- Screens the painted end panel of a generator's housing from the muffler's direct heat.
- Datum: x rearward from the crankshaft's axis, y from the exhaust frame's muffler-side face toward the panel, z from the base's underside.
- Muffler: Ø208, lying along x from -226 to 228, axis at y = -117, z = 500, skin 350 °C. It shakes with the engine on rubber mounts.
- Tail pipe: Ø40, from the muffler toward the panel at x = 180, z = 500.
- Frame beam: face at y = 0, underside at z = 626, screw holes at x = -128 and 116, z = 655. A hinge bracket lies on the same face from x = 104 and z = 670 up.
- Frame post: inner side at x = -293, with a screw at y = 66, z = 484. Its 2 mm front plate reaches to x = -272, and above z = 594 to x = -246.
- Cooling air flows past. 20,000 a year.

A plain sheet between muffler and panel is enough, but it needs distance from a muffler that shakes. Hung straight down from the beam, it would stand only 11.5 mm from the shell. I kink it 10° toward the panel, which makes that gap 30 mm. The kink lies at z = 616, 10 mm below the beam, so that the sheet can lean back underneath it.

It is 1.5 mm galvanised steel, blanked, kinked and flanged in a press. Steel carries the heat; how long the zinc lasts at this distance is to be tested.

Two screws hold the upper strip to the beam. A side flange, 58 mm deep, takes a third on the post, so the lower part can't rattle. The sheet widens toward that flange only below the post's shoulder at z = 594, where it passes behind the front plate.

A corner is notched for the hinge bracket. The rear edge ends at x = 156, just 4 mm from the tail pipe, so that gap must be checked on a running set.

CAD program (build123d, mm):

```python
"""Heat shield. Here y runs from the housing's middle, so the frame's muffler-side face, the brief's y = 0, lies at EXHAUST_Y; x and z are the brief's."""

import math
from build123d import *

SHEET_T = 1.5
FRAME_T = 2
FRAME_X = -295
EXHAUST_Y = 390
PILOT = 5
CLEAR = 7
SHIELD_SCREWS, POST_SCREW = [(-128, 655), (116, 655)], (456, 484)
WAYS = {"x": Vector(1, 0, 0), "y": Vector(0, 1, 0), "z": Vector(0, 0, 1)}


def across(axis, at):
    """The sketch plane square to an axis. Its (u, v) are (y, z) across x, (x, z) across y and (x, y) across z."""
    return {"x": Plane.YZ.offset(at), "y": Plane.XZ.offset(-at), "z": Plane.XY.offset(at)}[axis]


def rounded_path(points, radii, closed):
    """Lines through the points, with an arc of each radius in its corner."""
    edges, stops = [], []
    for k, (here, radius) in enumerate(zip(points, radii)):
        if not radius:
            stops.append((here, here))
            continue
        back, on = (points[k - 1] - here).normalized(), (points[(k + 1) % len(points)] - here).normalized()
        half = math.radians(back.get_angle(on)) / 2
        reach = radius / math.tan(half)
        stops.append((here + back * reach, here + (back + on).normalized() * (radius / math.sin(half) - radius), here + on * reach))
    for k, stop in enumerate(stops):
        if len(stop) == 3:
            edges.append(Edge.make_three_point_arc(*stop))
        following = stops[(k + 1) % len(stops)][0]
        if (closed or k + 1 < len(stops)) and (following - stop[-1]).length > 1e-6:
            edges.append(Edge.make_line(stop[-1], following))
    return Wire(edges)


def area_of(corners):
    return sum(a[0] * b[1] - b[0] * a[1] for a, b in zip(corners, [*corners[1:], corners[0]])) / 2


def outline(corners):
    corners = corners if area_of(corners) > 0 else corners[::-1]
    return Face(rounded_path([Vector(c[0], c[1]) for c in corners], [c[2] if len(c) > 2 else 0 for c in corners], True))


def box(u0, u1, v0, v1, radius=0):
    (u0, u1), (v0, v1) = sorted((u0, u1)), sorted((v0, v1))
    return [(u0, v0, radius), (u1, v0, radius), (u1, v1, radius), (u0, v1, radius)]


def rect(*sizes):
    return outline(box(*sizes))


def discs(diameter, places=((0, 0),)):
    return [Pos(u, v) * Face(Wire.make_circle(diameter / 2)) for u, v in places]


def mitre(before, here, after, distance):
    """A corner moved to the left of its path, and whether the path turns left there."""
    a, b = (Vector(q[0] - p[0], q[1] - p[1]).normalized() for p, q in ((before or here, here if before else after), (here if after else before, after or here)))
    shift = Vector(-a.Y - b.Y, a.X + b.X) * (distance / (1 + a.dot(b)))
    return here[0] + shift.X, here[1] + shift.Y, a.cross(b).Z > 0


def folded(thickness, path):
    """The section of bent sheet that lies to the left of a path. The inside radius is one thickness unless a corner gives its own."""
    near, far = [], []
    for k, corner in enumerate(path):
        bend = 0 < k < len(path) - 1
        u, v, left = mitre(path[k - 1] if k else None, corner, path[k + 1] if k + 1 < len(path) else None, thickness)
        inside = corner[2] if len(corner) > 2 else thickness
        near.append((corner[0], corner[1], bend and inside + thickness * left))
        far.append((u, v, bend and inside + thickness * (not left)))
    return outline(near + far[::-1])


def pad(axis, start, end, sketch, mode=Mode.ADD, at=Location()):
    """Extrudes one face or several from start to end along an axis, in the frame at."""
    faces = [at * across(axis, start).location * face for face in (sketch if isinstance(sketch, list) else [sketch])]
    way = (at * Pos(WAYS[axis] * (end - start))).position - at.position
    extrude(faces, way.length, dir=way.normalized(), mode=mode)


def cut(axis, start, end, sketch, at=Location()):
    pad(axis, start, end, sketch, Mode.SUBTRACT, at)


def polar(radius, degrees, at=(0, 0)):
    return at[0] + radius * math.cos(math.radians(degrees)), at[1] + radius * math.sin(math.radians(degrees))


def round_corners(builder, thickness, radius):
    """Rounds the corners of a sheet piece's outline, but for those that a bend runs into."""
    on_curves = {corner for face in builder.faces() if face.geom_type != GeomType.PLANE for corner in face.vertices()}
    fillet([edge for edge in builder.edges() if abs(edge.length - thickness) < 1e-4 and not on_curves & set(edge.vertices())], radius)


y, knee, lean, length, side_x = EXHAUST_Y - SHEET_T, 616, 10, 204, FRAME_X + FRAME_T
slope = Pos(0, y, knee) * Rot(lean, 0, 0)
with BuildPart() as part:
    pad("x", -244, 156, folded(SHEET_T, [(y, 681), (y, knee), polar(length, lean - 90, (y, knee))]))
    pad("z", -length, -24, folded(SHEET_T, [(side_x, 58), (side_x, 0), (-240, 0)]), at=slope)
    cut("y", y - 1, y + 2, [rect(100, 160, 668, 690), *discs(CLEAR, SHIELD_SCREWS)])
    cut("x", side_x - 1, side_x + 2, discs(PILOT, [POST_SCREW]))
    round_corners(part, SHEET_T, 3)

result = part.part
```
